The last gear in a toy robot's motor hub, which hands the drive to the child's axle.

- Datum: the hub's middle plane; distances run outward along the gear's axis.
- A fixed spigot, 2.7 mm across, stands on a shoulder at 4.25 mm and ends at 7.0.
- The cover's inner face is at 8.9 mm and its outer face at 15.9. Its 7.2 mm bore is straight from 14.1 outward.
- The driver is an acetal pinion of 10 teeth, module 0.5, 20°, shifted +0.3, on an axis 11.5 mm away. The gear must turn 3.6 times slower.
- Another wheel turns below 3.6 mm.
- From outside it takes a cross axle, 4.7 mm across with 1.85 mm arms, held by friction.
- It runs at 175 rpm with 16 mN·m, and 53 mN·m at stall.
- Dry or greased once, never serviced; 120,000 a year.

The ratio gives 36 teeth, and the 11.5 mm centre distance a shift of -0.3 to match the pinion. The gear is moulded in nylon, so that unlike plastics run together.

The teeth lie from 4.4 to 7.4 mm, clear of the wheel below. At stall they carry 53 / 9 = 5.9 N on a 3 mm face, about 13 MPa. Rim and web are 1.2 mm thick.

There is no room for a shaft right through, because the child's axle needs the middle. So the gear has two bearings. A 2.85 mm bore runs on the spigot, and a 7.0 mm journal runs in the cover. They sit near opposite ends, which keeps the gear upright.

The journal reaches 15.8 mm, just inside the hub's face. Its cross socket is 7.8 mm deep and 1.8 mm in the arms, to grip the axle; 0.7 mm of plastic parts it from the spigot's bore.

A shoulder at 8.75 mm meets the cover. With 0.15 mm at each end, the gear can't bind.

The model, in FreeCAD:

```python
"""Output gear. Runs in the cover and on the frame's spigot; its socket takes a cross axle of the common brick system."""

import math
import FreeCAD as App
import Part
from FreeCAD import Vector

PITCH = 8.0
PLAY = 0.1                  # off each side of a brick
WALL = 1.2
SINK_H = 0.8
HOLE_LENGTH = PITCH - 2 * PLAY - 2 * SINK_H
AXLE_HOLE = (4.8, 1.8)
LEAD_IN = 0.4
PRESSURE_ANGLE = 20
DEDENDUM = 1.25                     # in modules
FULL_ADDENDUM = 1.0                 # on the hub's wheels, so that they stay in mesh with all their play
BACKLASH = 0.14                     # off each tooth, in modules
HUB_STUDS = (14, 4)
HUB_SIDE = HUB_STUDS[1] * PITCH / 2 - PLAY
SOCKET_END = HUB_SIDE - SINK_H - HOLE_LENGTH
FIT = 0.1                           # between mouldings of the hub
OUTPUT_MODULE = 0.5
OUTPUT_TEETH = 36
SHIFT = 0.3
SPIGOT_BORE = 2.85
SPIGOT_END = 7.0
END_PLAY = 0.15
OUTPUT_LANES = (4.4, 7.4, SOCKET_END - END_PLAY)
JOURNAL_D = 7.0


def cross(across, arm, start, height):
    bars = [Part.makeBox(x, y, height, Vector(-x / 2, -y / 2, start)) for x, y in ((across, arm), (arm, across))]
    return bars[0].fuse(bars[1]).removeSplitter()


def root_radius(module, count, shift):
    return module * (count / 2 + shift - DEDENDUM)


def teeth(module, count, shift, addendum):
    """The outline of an involute spur gear, with a tooth on +x."""
    pressure = math.radians(PRESSURE_ANGLE)
    base, root, tip = module * count / 2 * math.cos(pressure), root_radius(module, count, shift), module * (count / 2 + shift + addendum)
    start = max(base, root)
    middle = (start + tip) / 2

    def polar(radius, angle):
        return Vector(radius * math.cos(angle), radius * math.sin(angle), 0)

    def flank(radius, way, turn):
        roll = math.acos(min(base / radius, 1))
        half = (math.pi / 2 + 2 * shift * math.tan(pressure) - BACKLASH) / count + math.tan(pressure) - pressure - math.tan(roll) + roll
        return polar(radius, turn + way * half)

    edges = []
    for i in range(count):
        turn = 2 * math.pi * i / count
        following = 2 * math.pi * (i + 1) / count
        if start > root:
            edges.append(Part.LineSegment(flank(root, -1, turn), flank(start, -1, turn)).toShape())
        edges.append(Part.Arc(*[flank(radius, -1, turn) for radius in (start, middle, tip)]).toShape())
        edges.append(Part.LineSegment(flank(tip, -1, turn), flank(tip, 1, turn)).toShape())
        edges.append(Part.Arc(*[flank(radius, 1, turn) for radius in (tip, middle, start)]).toShape())
        if start > root:
            edges.append(Part.LineSegment(flank(start, 1, turn), flank(root, 1, turn)).toShape())
        edges.append(Part.Arc(flank(root, 1, turn), polar(root, (turn + following) / 2), flank(root, -1, following)).toShape())
    return Part.Face(Part.Wire(edges))


def wheel_blank(module, count, start, end):
    """A moulded wheel between two z, cored from above down to its web."""
    wheel = teeth(module, count, -SHIFT, FULL_ADDENDUM).extrude(Vector(0, 0, end - start))
    wheel.translate(Vector(0, 0, start))
    core = Part.makeCylinder(root_radius(module, count, -SHIFT) - WALL, end - start, Vector(0, 0, start + WALL))
    return wheel.cut(core)


step, face, shoulder = OUTPUT_LANES
profile = [(0, step), (JOURNAL_D / 2 + 0.8, step), (JOURNAL_D / 2 + 0.7, shoulder), (JOURNAL_D / 2, shoulder),
           (JOURNAL_D / 2, HUB_SIDE - FIT - LEAD_IN), (JOURNAL_D / 2 - LEAD_IN, HUB_SIDE - FIT), (0, HUB_SIDE - FIT), (0, step)]
journal = Part.Face(Part.makePolygon([Vector(x, 0, z) for x, z in profile])).revolve(Vector(0, 0, 0), Vector(0, 0, 1), 360)

piece = wheel_blank(OUTPUT_MODULE, OUTPUT_TEETH, step, face).fuse(journal).removeSplitter()
piece = piece.cut(cross(*AXLE_HOLE, PITCH, PITCH))
piece = piece.cut(Part.makeCylinder(SPIGOT_BORE / 2, SPIGOT_END + 3 * FIT))

result = piece.removeSplitter()
Part.show(result)
```
